- Joins a drone's pod to its tail boom, end to end, flush outside.
- Datum: the joint's plane on the centre line; heights are above the ground.
- The section there is an oval 72 mm wide, from 254 to 331 high, and tapers rearward. Both skins are 0.9 mm ASA, each in two halves.
- Glue lines: 0.3 mm under the pod's skin, 0.15 mm under the boom's.
- Two 6 mm carbon tubes run through, 14 mm each side of centre at height 274.
- A bundle of leads, about 10 mm across, passes on the centre line at height 269.
- Strips 20 x 0.5 mm run unbroken behind the skins' seams at crown and keel.
- A hard landing pushes up with 108 N on a foot 256 mm behind the joint.
- Needed: 150 a year, for -20 to 70 °C.

The landing bends the joint with 108 N x 256 mm = 28 N·m. Spread round an oval that encloses about 4,300 mm², that is at most 6.4 N of pull per millimetre of edge. A 12 mm lap on each side brings the glue to about 0.5 MPa, so I make the part a 24 mm long sleeve inside both skins.

Its outside tapers and passes gradually from one glue line to the other, which a flat frame couldn't follow. I print it in ASA, which grows with the skins. It stands on its floor, so the rim needs no supports.

The rim is 2.4 mm thick. A 3 mm floor at the rear end keeps the oval in shape and sits on the two carbon tubes through 6.2 mm holes. An 11 mm hole passes the leads, and a 32 mm one lightens the floor. Grooves 21 mm wide at crown and keel let the seam strips run through.

The model, in CadQuery:

```python
"""Boom frame. A cup on the longerons. Boom and pod both lap onto its rim, the pod with its thicker glue line. y runs forward, with the joint's plane at -770; z is the height above the ground"""

import math
import cadquery as cq

BOND = 0.15  # glue line at a skin
PROUD = 0.3  # glue line under the pod's skin
BUTT = 0.08  # room for glue under a seam strip
PLAY = 0.2  # of a hole over a bonded tube; also the glue line at the joint's plane, and over the strips in the boom
POD = [
    (-1100, 19, 263, 301, 2.0),
    (-1000, 26, 258, 310, 2.0),
    (-850, 32, 256, 323, 2.1),
    (-680, 41, 250, 341, 2.2),
    (-530, 54, 231, 361, 2.4),
    (-360, 80, 194, 387, 2.7),
    (-240, 99, 161, 405, 2.9),
    (-140, 111, 137, 417, 3.0),
    (-50, 116, 124, 424, 3.0),
    (50, 118, 120, 420, 3.0),
    (150, 116, 124, 400, 3.0),
    (240, 106, 138, 372, 2.8),
    (328, 87, 160, 342, 2.6),
    (385, 69, 177, 312, 2.3),
    (430, 48, 195, 282, 2.1),
    (462, 22, 216, 260, 2.0),
]
POD_WALL, POD_DRAFT = 0.9, 3
BOOM_Y = -770  # joint between pod and tail boom
BOOM_LAP, BOOM_RIM, BOOM_FLOOR = 12, 2.4, 3  # of each skin on the frame in that joint; the frame's rim and floor
SEAM_STRIP = (20, 0.5)  # strips inside the pod's seams
SEAM_STRIPS = {"crown strip": (1, -954, -6), "front keel strip": (-1, -120, 430), "rear keel strip": (-1, -954, -288)}  # top or belly, from y, to y
LONGERON, LONGERON_AT, BOOM_WAY = (6, 4), (14, 274), (269, 11)  # tube; x, z; z and size of the cable way


def blend(rows, at):
    """The row at that station, on smooth curves through the rows that never overshoot them."""
    rates = [[(v - u) / (b[0] - a[0]) for u, v in zip(a, b)] for a, b in zip(rows, rows[1:])]
    slopes = [rates[0], *([2 * p * q / (p + q) if p * q > 0 else 0 for p, q in zip(a, b)] for a, b in zip(rates, rates[1:])), rates[-1]]
    k = min(max(sum(r[0] <= at for r in rows) - 1, 0), len(rows) - 2)
    h = rows[k + 1][0] - rows[k][0]
    t = (at - rows[k][0]) / h
    return [(1 + 2 * t) * (1 - t) ** 2 * a + t * (1 - t) ** 2 * h * p + t * t * (3 - 2 * t) * b + t * t * (t - 1) * h * q for a, b, p, q in zip(rows[k], rows[k + 1], slopes[k], slopes[k + 1])][1:]


def spaced(start, end, count):
    return [start + (end - start) * k / (count - 1) for k in range(count)]


def curve(points):
    """A spline with even parameters, so that the sections of a loft match point for point."""
    return cq.Edge.makeSpline(points, parameters=list(range(len(points))))


def closed(*runs):
    """A closed wire: a spline through each run of points, and lines from run to run."""
    edges = []
    for run, after in zip(runs, runs[1:] + runs[:1]):
        edges.append(curve(run))
        if (run[-1] - after[0]).Length > 1e-6:
            edges.append(cq.Edge.makeLine(run[-1], after[0]))
    return cq.Wire.assembleEdges(edges)


def pod_point(y, angle):
    """The pod's right skin at station y; the angle runs from 0 at the belly to 180 on top."""
    width, belly, top, n = blend(POD, y)
    c, s = -math.cos(math.radians(angle)), math.sin(math.radians(angle))
    r = (abs(c) ** n + abs(s) ** n) ** (-1 / n)
    x = width * r * s
    return cq.Vector(x, y, (top + belly) / 2 + ((top - belly) / 2 - x * math.tan(math.radians(POD_DRAFT))) * r * c)


def pod_normal(y, angle):
    round_it = pod_point(y, min(angle + 0.1, 180)) - pod_point(y, max(angle - 0.1, 0))
    return (pod_point(y + 0.5, angle) - pod_point(y - 0.5, angle)).cross(round_it).normalized()


def pod_inside(y, angle, depth):
    """The point at station y that lies that deep under the skin."""
    n = pod_normal(y, angle)
    p = pod_point(y, angle) - cq.Vector(n.x, 0, n.z) * (depth / (n.x**2 + n.z**2))
    return cq.Vector(p.x if 0 < angle < 180 else 0, y, p.z)


def pod_section(y, depth):
    return [pod_inside(y, angle, depth) for angle in spaced(0, 180, 19)]


def pod_height(x, y, side, depth):
    """z of the room under the top (1) or over the belly (-1)."""
    low, high = 90 + 90 * side, 90
    for _ in range(24):
        middle = (low + high) / 2
        if pod_inside(y, middle, depth).x < x:
            low = middle
        else:
            high = middle
    return pod_inside(y, high, depth).z


def left(run):
    return [cq.Vector(-p.x, p.y, p.z) for p in run]


def both_sides(run):
    return closed(run, left(run)[::-1])


def pod_body(start, end, depth):
    """The pod between two stations, that deep under the skin."""
    stations = spaced(start, end, round((end - start) / 30) + 5)
    return cq.Solid.makeLoft([both_sides(pod_section(y, depth)) for y in stations])


def strip_depth(y):
    """Of a seam strip's outer face under the skin; the big halves of the pod stray more than the boom's, and get a thicker glue line."""
    return POD_WALL + (PLAY if y < BOOM_Y - SEAM_STRIP[0] else PROUD)


def seam_body(name, half_width, outward, inward):
    """A band along the pod's crown or keel, which reaches so far each way from the seam strip's outer face."""
    side, start, end = SEAM_STRIPS[name]
    wires = []
    for y in spaced(start, end, round((end - start) / 15)):
        outer, inner = [
            [cq.Vector(x, y, pod_height(x, y, side, strip_depth(y) + deeper)) for x in spaced(0, half_width, 4)]
            for deeper in (-outward, inward)
        ]
        wires.append(closed(outer, inner[::-1], left(inner), left(outer)[::-1]))
    return cq.Solid.makeLoft(wires, True)


def across(x, *heights):
    return [(s * x, z) for s in (1, -1) for z in heights]


def seam_rooms(y):
    """Room in a printed piece for the seam strips that pass this station."""
    return [seam_body(name, SEAM_STRIP[0] / 2 + 0.5, POD_WALL, SEAM_STRIP[1] + BUTT) for name, (_, start, end) in SEAM_STRIPS.items() if start < y < end]


rear, front = BOOM_Y - BOOM_LAP, BOOM_Y + BOOM_LAP
skin = cq.Solid.makeLoft([both_sides(pod_section(y, POD_WALL + bond)) for y, bond in ((rear, BOND), (BOOM_Y, PLAY), (front, PROUD))])
floor_holes = (
    cq.Workplane("XZ", origin=(0, rear, 0))
    .pushPoints(across(*LONGERON_AT))
    .circle((LONGERON[0] + PLAY) / 2)
    .pushPoints([(0, BOOM_WAY[0])])
    .circle(BOOM_WAY[1] / 2)
    .pushPoints([(0, 302)])
    .circle(32 / 2)
    .extrude(-BOOM_FLOOR)
)
cup = (
    cq.Workplane(obj=skin)
    .cut(cq.Workplane(obj=pod_body(rear + BOOM_FLOOR, front + 1, POD_WALL + PLAY + BOOM_RIM)))
    .cut(floor_holes)
)
for room in seam_rooms(BOOM_Y):
    cup = cup.cut(cq.Workplane(obj=room))

result = cup
```
